To find the zero of a robot's forearm roll, a fitter pushes a gauge with two 6 mm pins into the two housings that turn against each other. Each housing has a cast pad, 24 x 34 mm, with a 6 mm reamed hole only 8 mm deep at its centre. That is too short to keep the pin straight: it needs at least 14 mm of guide. This part adds the rest, on both pads, and stays on the robot in spray and scale. It must not stand more than 10 mm above the pad, nor have anything protruding that the gauge could catch. Each pad has two M4 threads to hold it, 8 mm deep, 9 mm to each side of the reamed hole along the pad's length. 200 a year.

The pad's hole gives 8 mm of guide, so at least 6 mm more is wanted. A block 8 mm high brings it to 16 mm and stays under the 10 mm limit.

It is sawn from C45 flat bar, 20 x 30 mm, which leaves 2 mm of pad showing all round. C45 wears less than mild steel where pins go in and out; blackening and oil slow the rust.

The 6 mm hole is reamed right through at the centre. Two M4 screws sit 9 mm to each side of it along the length, in 4.5 mm holes. That play lets the fitter line the block up on a pin through both holes before he tightens it. Counterbores 8 mm wide and 4 mm deep sink the heads flush. Tumbling takes off the sharp edges.

CAD program (build123d, mm):

```python
"""Zero block."""

import math
from collections import namedtuple
from build123d import *

EDGE = 0.5  # chamfer on the cut edges that a hand meets
ZERO_GAUGE = 6
PITCHES = {4: 0.7, 5: 0.8, 6: 1, 8: 1.25, 10: 1.5, 12: 1.75, 16: 2, 20: 2.5}
TAP_DRILLS = {4: 3.3, 5: 4.2, 6: 5, 8: 6.8, 10: 8.5, 12: 10.2, 16: 14, 20: 17.5}
CLEARANCES = {4: 4.5, 5: 5.5, 6: 6.6, 8: 9, 10: 11, 12: 13.5, 16: 17.5, 20: 22}
COUNTERBORES = {4: 8, 6: 11, 8: 15, 10: 18, 12: 20, 16: 26}
Drilling = namedtuple("Drilling", "at way d depth tap thread flat ream countersink", defaults=(0, 0, False, False, 0))


def corners(w, h, x=0, y=0):
    return [(x + i * w / 2, y + j * h / 2) for i, j in ((1, 1), (-1, 1), (-1, -1), (1, -1))]


def level(z, x=0, y=0, up=1):
    """A plane square to Z that looks up or down."""
    return Plane((x, y, z), (1, 0, 0), (0, 0, up))


def drilled(plane, points, d, depth, **kind):
    return [Drilling(plane.from_local_coords((x, y, 0)), -plane.z_dir, d, depth, **kind) for x, y in points]


def tapped(plane, points, size, thread, through=False, **kind):
    return drilled(plane, points, TAP_DRILLS[size], thread + (0 if through else math.ceil(3 * PITCHES[size])), tap=size, thread=thread, **kind)


class Bolts(namedtuple("Bolts", "size length grip points")):
    """A pattern of socket cap screws. grip: from under the head to the tapped face."""

    def clear(self, plane, depth, sink=0):
        return drilled(plane, self.points, CLEARANCES[self.size], depth) + (drilled(plane, self.points, COUNTERBORES[self.size], sink, flat=True) if sink else [])

    def tap(self, plane, through=0):
        return tapped(plane, self.points, self.size, through or self.length - self.grip + math.ceil(2 * PITCHES[self.size]), bool(through))

    def at(self, place):
        return [place * Pos(x, y) for x, y in self.points]


def zero_hole(face, d, depth):
    return drilled(face, [(0, 0)], d, depth, ream=True)


ZERO_BLOCK_W, ZERO_BLOCK_L, ZERO_BLOCK_H, ZERO_BOLTS = 20, 30, 8, Bolts(4, 10, 4, [(0, -9), (0, 9)])  # one on each side of axis 4 guides a pin of the gauge


def outline(points, plane=Plane.XY):
    """A polygon; a third number rounds that corner."""
    spots, edges = [Vector(*p[:2]) for p in points], []
    for k, p in enumerate(points):
        a, b = (spots[k - 1] - spots[k]).normalized(), (spots[(k + 1) % len(spots)] - spots[k]).normalized()
        r, half = p[2] if len(p) > 2 else 0, math.radians(a.get_angle(b)) / 2
        edges.append([spots[k] + a * (r / math.tan(half)), spots[k] + (a + b).normalized() * (r / math.sin(half) - r), spots[k] + b * (r / math.tan(half)), r])
    lines = [e for now, then in zip(edges, edges[1:] + edges[:1]) for e in ([Edge.make_three_point_arc(*now[:3])] if now[3] else []) + [Edge.make_line(now[2], then[0])]]
    return plane * Face(Wire(lines))


def prism(points, plane, start, end, mode=Mode.ADD, taper=0):
    face = outline(points, plane.offset(start))
    extrude(face, abs(end - start), dir=plane.z_dir * math.copysign(1, end - start), taper=taper, mode=mode)


def drill(holes):
    """Holes, with threads at their major diameter."""
    cutters = []
    for h in holes:
        plane = Plane(h.at - h.way * 0.5, z_dir=h.way)
        cutters += [Solid.make_cylinder(d / 2, depth + 0.5, plane) for d, depth in ((h.d, h.depth * (h.depth > h.thread)), (h.tap, h.thread)) if d and depth]
        if h.countersink:
            cutters.append(Solid.make_cone(h.countersink / 2 + 0.5, h.d / 2, (h.countersink - h.d) / 2 + 0.5, plane))
    add(cutters, mode=Mode.SUBTRACT)


def rim_wire(piece, rim):
    flats = [face for face in piece.faces().filter_by(GeomType.PLANE).filter_by(rim.plane) if abs(rim.plane.to_local_coords(face.center()).Z) < 0.01]
    wires = [wire for face in flats for wire in face.inner_wires() if abs(wire.length - math.pi * rim.d) < 1] if rim.d else [face.outer_wire() for face in flats]
    return min(wires, key=lambda wire: (wire.bounding_box().center() - rim.plane.origin).length)


def on_rim(rim, point):
    return not rim.partly or rim.plane.to_local_coords(point).X > 0


def break_edges(part, rims):
    if rims:
        chamfer([edge for rim in rims for edge in rim_wire(part.part, rim).edges() if on_rim(rim, edge @ 0.5)], EDGE)


ZERO_BLOCK_HOLES = zero_hole(level(ZERO_BLOCK_H), ZERO_GAUGE, ZERO_BLOCK_H) + ZERO_BOLTS.clear(level(ZERO_BLOCK_H), ZERO_BLOCK_H, ZERO_BLOCK_H - ZERO_BOLTS.grip)
points = corners(ZERO_BLOCK_W, ZERO_BLOCK_L)
thickness = ZERO_BLOCK_H
holes = ZERO_BLOCK_HOLES
windows = ()
rims = ()

with BuildPart() as part:
    prism(points, Plane.XY, 0, thickness)
    for window in windows:
        prism(window, Plane.XY, 0, thickness, Mode.SUBTRACT)
    drill(holes)
    break_edges(part, rims)

result = part.part
```
